- Job: the pivot of a small hand-tightened jaw on a laboratory clamp. It stays in for life, and the jaw must swing freely on it.
- Fork: two cheeks, 10.84 mm over their outer faces, with a 5 mm slot between them.
- Jaw: a tongue 4.5 mm thick with a 2.6 mm hole, turning on the pin.
- Hole in the fork: 2.6 mm from the near side, down to 1.3 mm short of the far face, then 1.9 mm through.
- Load: 660 N across the pin when someone tightens the jaw as hard as they can.
- Fitting must not squeeze the cheeks together, as they are cast brass and the tongue has only 0.5 mm of play.
- Wet bench, splashes of reagents.
- Quantity: 10,000 a year.

A plain rivet would draw the two cheeks together and pinch the tongue. I use the step in the hole instead. The 2.5 mm shank ends in a shoulder that lands on the step before the head reaches the near cheek, leaving about 0.1 mm under the head. Beyond the shoulder a 1.8 mm tail goes through the last 1.3 mm and is rolled over to a 2.8 mm rim. Only that bit of the far cheek is nipped.

The end of the tail is hollow, 1.1 mm across, so it rolls over with little force. The head is 3.6 mm across and 0.8 high.

In double shear the full shank carries 330 N on 4.9 mm², or 67 MPa; the thin tail lies outside the shear planes. Cold heading from drawn 304 wire suits 10,000 a year, wastes almost nothing and needs no plating to stand the splashes.

CAD program (build123d, mm):

```python
"""Hinge pin. As set: the tail is rolled over."""

from math import radians, tan
from build123d import *

DRAFT = 2  # degrees, on the die castings
BAR_W = 11.5
HINGE_Y = 11.2
PIN_D, PIN_PLAY = 2.5, 0.1
PIN_HEAD_D, PIN_HEAD_TOP, PIN_HEAD_H = 3.6, 2.2, 0.8
TAIL_D, TAIL_BORE, TAIL_L, RIM_D, RIM_H = 1.8, 1.1, 1.3, 2.8, 0.35
SLOPE = tan(radians(DRAFT))
HINGE_GRIP = BAR_W - 2 * SLOPE * (HINGE_Y - PIN_HEAD_D / 2)
DRILL_POINT = 0.3  # of its diameter


def pin_outline(grip):
    """Radius and height, from the middle of the head to the root of the tail. The shoulder has the drill's cone."""
    shoulder, seat = TAIL_L - grip / 2 - DRILL_POINT * PIN_PLAY, grip / 2 + PIN_PLAY  # it lands before the head does
    return [(0, seat + PIN_HEAD_H), (PIN_HEAD_TOP / 2, seat + PIN_HEAD_H), (PIN_HEAD_D / 2, seat), (PIN_D / 2, seat), (PIN_D / 2, shoulder),
            (TAIL_D / 2, shoulder - DRILL_POINT * (PIN_D - TAIL_D))]


grip = HINGE_GRIP

face = -grip / 2
with BuildPart() as pin:
    with BuildSketch(Plane.XZ) as half:
        Polygon(*pin_outline(grip), (TAIL_D / 2, face), (RIM_D / 2, face), (RIM_D / 2, face - RIM_H), (TAIL_BORE / 2, face - RIM_H),
                (TAIL_BORE / 2, face + RIM_H), (0, face + RIM_H), align=None)
        fillet(half.vertices().group_by(Axis.Y)[0], RIM_H / 2)
    revolve()

result = pin.part
```
